- One side of a fork in which a hinged arm hangs on a lifting carriage.
- Datum: the arm's pin; x toward the carriage, z up.
- Pin: 16 mm, standing still in the fork. Its 38 mm head lies against one cheek and is kept from turning by an M4 screw, 13.5 mm below the axis.
- Flange: upright plate with its face at x = 38, from z = −75 to 75.
- Rest: level plate with its top at z = −55, running out from the flange to x = −123.5 and welded to it.
- Cable plugs on the arm fill the space beyond x = −66 and above z = −11, in the cheek's own plane.
- Load: up to 1,600 N upward on one cheek when someone leans on the arm's end.
- Quantity 80 a year; both sides take the same piece.

The pin's force has to reach both the flange and the rest, so the cheek fills the corner between them: laser-cut 8 mm S235, welded along both.

Round the pin it has a radius of 26 mm, which backs the 38 mm head all round with 7 mm to spare. From that round, a straight edge slopes down to a toe at x = −85 on the rest. It stiffens the rest far out, yet passes 12 mm clear of the plugs' corner. The lower rear corner is cut off by 8 × 8 mm to clear the weld between rest and flange.

The 16 mm hole is reamed in line with its partner after welding. Pressure in it is 1,600 / (16 × 8) = 12.5 N/mm². An M4 thread 13.5 mm below takes the pin's screw. Both cheeks have it, so there is one piece to stock, and the pin can go in from either side.

The part in CadQuery (millimetres):

```python
"""Fork cheek. About the arm pin, drawn flat: x toward the carriage, y up (the brief's z), z through the plate's thickness.
The sloping edge runs from the eye down to the rest."""

import math
import cadquery as cq

LEAD_IN = 0.5  # chamfer on bores and pins
COLUMN = 150
HALF = COLUMN / 2
BLOCK_H = 30
SEAT_BAR = 8
SEAT_BED = 1  # mean thickness of the resin between the lift's column and the steel seat of its guide rail
SEAT_T = SEAT_BAR - 0.5  # that seat's thickness once it is ground
SEAT_FACE = -HALF - SEAT_BED - SEAT_T
CARRIAGE_T = 15
CARRIAGE_BACK = SEAT_FACE - BLOCK_H
CARRIAGE_FACE = CARRIAGE_BACK - CARRIAGE_T
FLANGE_T = 12
FLANGE_FACE = CARRIAGE_FACE - FLANGE_T
PIN_X = FLANGE_FACE - 38
PIN_D = 16
PIN_SCREW = 13.5  # from the axis: the pin stands still in the fork, and the bushes turn on it
FORK_T = 8
FORK_EYE = 26
FORK_TOE = 85
REST_TOP = -55


def on_eye(angle):
    return (FORK_EYE * math.cos(angle), FORK_EYE * math.sin(angle))


heel, toe = FLANGE_FACE - PIN_X, (-FORK_TOE, REST_TOP + FORK_T)
touch = math.atan2(toe[1], toe[0]) % (2 * math.pi) - math.acos(FORK_EYE / math.hypot(*toe))

plate = (
    cq.Workplane("XY")
    .moveTo(0, FORK_EYE)
    .lineTo(heel, FORK_EYE)
    .lineTo(heel, REST_TOP + FORK_T)
    .lineTo(heel - FORK_T, REST_TOP)
    .lineTo(-FORK_TOE, REST_TOP)
    .lineTo(*toe)
    .lineTo(*on_eye(touch))
    .threePointArc(on_eye((touch + math.pi / 2) / 2), (0, FORK_EYE))
    .close()
    .extrude(FORK_T)
    .faces(">Z")
    .workplane(origin=(0, 0, 0))
    .cskHole(PIN_D, PIN_D + 2 * LEAD_IN, 90)
    .faces(">Z")
    .workplane(origin=(0, 0, 0))
    .pushPoints([(0, -PIN_SCREW)])
    .hole(4)
)

result = plate
```
